Two small ball bearings sit in one 7.99 mm bore, and this part keeps their inner rings apart when an axle screw clamps them with up to 300 N. Measured from the mid-plane between them, the inner ring faces lie 0.71 mm to each side; they are 5.8 mm across with a 5 mm bore and 0.1 mm edge radii. The outer ring faces lie 0.75 mm to each side, and the shields, from 6.0 mm diameter outward, 0.90 mm. The gap varies by a few hundredths between assemblies, yet end play must stay under 0.01 mm. Bore and outer rings turn at up to 120 rpm while this part stands still. The 5 h5 axle, with a 0.3 mm lead chamfer, is pushed through only later, at the customer's, and must not catch. We need 2,000 a year.

The ends do the real work, so I start there. They are 6.2 mm across, cover the inner ring faces fully and stay 0.19 mm off the shields. With a 5.1 mm bore, the contact runs from 5.2 to 5.6 mm, about 3.4 mm², so 300 N gives some 90 MPa. Stainless 303 carries that, turns well and won't rust in there.

Nominal length is 1.42 mm. No single length suits every gap, so the parts are turned, parted off and ground on both ends in grades 0.005 mm apart, then picked to fit.

Until the axle arrives, a plain 6.2 mm ring could drop 0.9 mm in the bore and block it. A collar 7.7 mm across limits the drop to 0.145 mm. The bore's edge then stands less than 0.1 mm in the axle's way, and the 0.3 mm chamfer lifts it. The collar is 1 mm wide, which leaves 0.25 mm to each turning outer ring.

The model, in FreeCAD:

```python
"""Spacer. Its middle on z = 0."""

import FreeCAD as App
import Part
from FreeCAD import Vector

WHEEL_T = 1
BEARING_W = 2.5
RING_SHIFT = 0.04  # each inner ring moves in this far to take up its play
GEAR_W = 3.5
STAND_OFF = 2  # of the pin wheel from the rear bearing's face
HEIGHT = STAND_OFF + WHEEL_T + GEAR_W
SPACER_L = HEIGHT - 2 * (BEARING_W + RING_SHIFT)  # graded, and picked for under 0.01 of end play
SPACER_BORE = 5.1
SPACER_D = 6.2
COLLAR_D, COLLAR_W = 7.7, 1  # keeps it in line until the axle is in

body = Part.makeCylinder(SPACER_D / 2, SPACER_L, Vector(0, 0, -SPACER_L / 2))
collar = Part.makeCylinder(COLLAR_D / 2, COLLAR_W, Vector(0, 0, -COLLAR_W / 2))
bore = Part.makeCylinder(SPACER_BORE / 2, SPACER_L + 2, Vector(0, 0, -SPACER_L / 2 - 1))
spacer = body.fuse(collar).cut(bore).removeSplitter()

result = spacer
Part.show(result)
```
